Holds one sprung drive wheel of an indoor tow vehicle and slides up and down with it. Datum: the axle, in the plane of the guide rods; y points outboard.

- Rods: two, 16 mm, upright at x = ±58. Each runs in two sealed ball bushes, 28 × 37 mm, rated 774 N.
- Wheel shaft: runs in two bearings, 47 × 14 mm, 12 mm apart. The wheel hub starts at y = 30.
- Reducer: bolts against a face at y = −25, with a 40 mm spigot 3 mm long and four M5 screws on a 48 mm square.
- Springs: one round each rod presses down with 149 N through a cup with a 27.8 mm spigot, 3 mm long.
- Travel ±10; the lower stops lie 40 below the axle at mid travel.
- Room: x = ±80; no higher than 75 above the axle.
- Wheel load: 380 N up and 217 N lengthwise, at y = 55, 75 below the axle.
- 400 a year.

The wheel overhangs the rods by 55 mm, so the block must resist cocking. Spacing each rod's bushes 49 mm between centres gives 380 × 55/(2 × 49) = 213 N a bush; with the drive's pull about 370, under 774.

That sets the height at 92 mm, from 30 below the axle to 62 above. Each 28 mm bore goes down 89 mm from the top and ends on a 3 mm lip. Two bushes, a 12 mm spacer and the cup's spigot fill it, so the spring keeps the stack shut.

The bearing bore is cut from the outboard face in one clamping, which keeps both seats in line. A 4 mm lip stops the inner bearing and a circlip groove holds the outer one. The lip's 40 mm bore also centres the reducer.

Milled 6061-T6 suits 400 blocks with accurate bores on two axes. The body is 156 × 50 mm, leaving 6 mm of wall beyond each bush.

The model, in build123d:

```python
"""Carrier. Origin on the axle, in the plane of the rods; +y is outboard."""

import math
from build123d import *

PITCH = {3: 0.5, 4: 0.7, 5: 0.8, 6: 1, 8: 1.25}  # ISO 261 coarse
LEAD = 0.5  # lead-in chamfers
WHEEL_D = 150
AXLE_Z = WHEEL_D / 2
BEARING_D = 47
BEARING_W = 14
CLIP_GROOVE = 49.5
CLIP_SLOT = 1.85
CARRIER_L, CARRIER_W, CARRIER_LOW, CARRIER_HIGH = 156, 50, 30, 62
CARRIER_LIP, PILOT_D, BEARING_GAP = 4, 40, 12
ROD_X = 58
ROD_Y = 147
ROD_CLEAR = 17
BUSH_D = 28
BUSH_LIP = 3
GEAR_HOLES = 48
GEAR_TAP = 11
CARRIER_IN = ROD_Y - CARRIER_W / 2
CARRIER_TOP = AXLE_Z + CARRIER_HIGH
BEARING_Y = (CARRIER_IN + CARRIER_LIP, CARRIER_IN + CARRIER_LIP + BEARING_W + BEARING_GAP)
CLIP_Y = BEARING_Y[1] + BEARING_W
BUSH_Z = AXLE_Z - CARRIER_LOW + BUSH_LIP
Y = Vector(0, 1, 0)


def tan(degrees):
    return math.tan(math.radians(degrees))


def grid(size, centre=(0, 0)):
    """The four corners of a hole pattern."""
    return [(centre[0] + i * size[0] / 2, centre[1] + j * size[1] / 2) for i in (-1, 1) for j in (-1, 1)]


def at(point, way):
    """A place whose z axis points that way."""
    return Plane(point, z_dir=way).location


def turned(points):
    """Half section (radius, z) of a round piece, ready to revolve about z."""
    with BuildSketch(Plane.XZ, mode=Mode.PRIVATE) as half:
        with BuildLine():
            Polyline(*points, close=True)
        make_face()
    return half.sketch


def tapped(places, d, depth):
    """Blind threads: major diameter to depth, then the tap drill three pitches further."""
    pitch = PITCH[d]
    core, floor = (d - pitch) / 2, depth + 3 * pitch
    with BuildPart(mode=Mode.PRIVATE) as tool:
        revolve(turned([(0, 0), (0, -floor - core * tan(20)), (core, -floor), (core, -depth), (d / 2, -depth), (d / 2, 0)]), Axis.Z)
    return [place * tool.part for place in places]


def lead_ins(places, d):
    """Chamfers at the mouths of bores."""
    with BuildPart(mode=Mode.PRIVATE) as tool:
        revolve(turned([(0, 0), (0, -d / 2 - LEAD), (d / 2 + LEAD, 0)]), Axis.Z)
    return [place * tool.part for place in places]


GEAR_SPOTS = grid((GEAR_HOLES, GEAR_HOLES))

face, r = CARRIER_W / 2, BEARING_D / 2
groove = CLIP_Y - ROD_Y
bore = [(0, -face), (PILOT_D / 2 + LEAD, -face), (PILOT_D / 2, LEAD - face), (PILOT_D / 2, CARRIER_LIP - face), (r, CARRIER_LIP - face), (r, groove),
        (CLIP_GROOVE / 2, groove), (CLIP_GROOVE / 2, groove + CLIP_SLOT), (r, groove + CLIP_SLOT), (r, face - LEAD), (r + LEAD, face), (0, face)]
with BuildPart() as carrier:
    with BuildSketch(Plane.XY.offset(-CARRIER_LOW)):
        Rectangle(CARRIER_L, CARRIER_W)
    extrude(amount=CARRIER_LOW + CARRIER_HIGH)
    revolve(Rot(-90, 0, 0) * turned(bore), Axis.Y, mode=Mode.SUBTRACT)
    rods = [Pos(x, 0, CARRIER_HIGH) for x in (-ROD_X, ROD_X)]
    with Locations(*rods):
        CounterBoreHole(ROD_CLEAR / 2, BUSH_D / 2, CARRIER_TOP - BUSH_Z)
    add(lead_ins(rods, BUSH_D), mode=Mode.SUBTRACT)
    add(tapped([at((x, -face, z), -Y) for x, z in GEAR_SPOTS], 5, GEAR_TAP), mode=Mode.SUBTRACT)

result = carrier.part
```
